A glass lifter stores vacuum in two chambers inside its steel column, and gauges, switches, valves and hoses screw into them from outside. Design the threaded seat for one such fitting. It is fixed over an 8 mm hole in the column's flat 6 mm steel wall and takes a G1/4 stud up to 11 mm long, set in thread sealant and tightened with a spanner. From the hole's centre the wall stays flat for 11 mm toward the column's corner and 23 mm the other way; the next port is 54 mm off. The seat must stay airtight at −0.7 bar, outdoors, for the machine's life. We need 1,600 a year.

The wall is too thin to tap: 6 mm holds only four and a half turns of a thread with 1.337 mm pitch. So I add a round boss, turned from S355 bar and welded all round to the column.

Its diameter is 22 mm, because the flat ends 11 mm from the hole and a wider boss would stand over the bend with a gap under its seam. That leaves 4.4 mm of steel around the thread's 13.16 mm.

It is 14 mm long. The longest stud takes 11 mm and so stops 3 mm short of the wall, where it can't jam before the thread is tight. The thread runs right through, which needs no undercut and leaves the 8 mm hole open to the fitting. Both outer edges have a 0.5 mm chamfer.

CAD program (build123d, mm):

```python
"""Port boss."""

from math import radians, sin, tan
from build123d import *

G14 = 13.16
PORT_H = 14
Z = Vector(0, 0, 1)


def spot(frame, x=0, y=0, z=0):
    return (frame * Pos(x, y, z)).position


def way(frame, v):
    return spot(frame, *v) - spot(frame)


WORLD = Location()


def outline(*corners):
    """A face through corners (x, y) or (x, y, radius)."""
    points, ends, edges = [Vector(*c[:2]) for c in corners], [], []
    for k, (p, c) in enumerate(zip(points, corners)):
        a, b = (points[k - 1] - p).normalized(), (points[(k + 1) % len(points)] - p).normalized()
        r, half = c[2] if len(c) > 2 else 0, radians(a.get_angle(b)) / 2
        ends.append((p + a * (r / tan(half)), p + (a + b).normalized() * (r / sin(half) - r), p + b * (r / tan(half))) if r else (p,))
    for before, here in zip(ends[-1:] + ends, ends):
        if (here[0] - before[-1]).length > 1e-5:
            edges.append(Edge.make_line(before[-1], here[0]))
        if len(here) > 1:
            edges.append(Edge.make_three_point_arc(*here))
    return Face(Wire(edges))


def rounds(d, z0, z1, *places, on=WORLD, mode=Mode.ADD):
    discs = [on * Pos(x, y, z0) * Face(Wire.make_circle(d / 2)) for x, y in places or [(0, 0)]]
    extrude(discs, z1 - z0, dir=way(on, Z), mode=mode)


def holes(d, *places, on=WORLD, span=(-2000, 2000)):
    rounds(d, *span, *places, on=on, mode=Mode.SUBTRACT)


def spin(*corners, on=WORLD, mode=Mode.ADD):
    """Revolves corners (radius, z) about the z of a place."""
    revolve(on * Rot(90, 0, 0) * outline(*corners), Axis(spot(on), way(on, Z)), mode=mode)


def shaft(*steps, start=0, bore=0, lead=0.8):
    """Turns steps (diameter, up to z), with a lead-in at both ends and at both mouths of the bore."""
    wall, z = [], start
    for d, to in steps:
        wall, z = wall + [(d / 2, z), (d / 2, to)], to
    r0, r1, r = wall[0][0], wall[-1][0], bore / 2
    inside = [(r + 0.5, z), (r, z - 0.5), (r, start + 0.5), (r + 0.5, start)] if bore else [(0, z), (0, start)]
    spin((r0 - lead, start), (r0, start + lead), *wall[1:-1], (r1, z - lead), (r1 - lead, z), *inside)


with BuildPart() as boss:
    shaft((22, PORT_H), lead=0.5)
    holes(G14)

result = boss.part
```
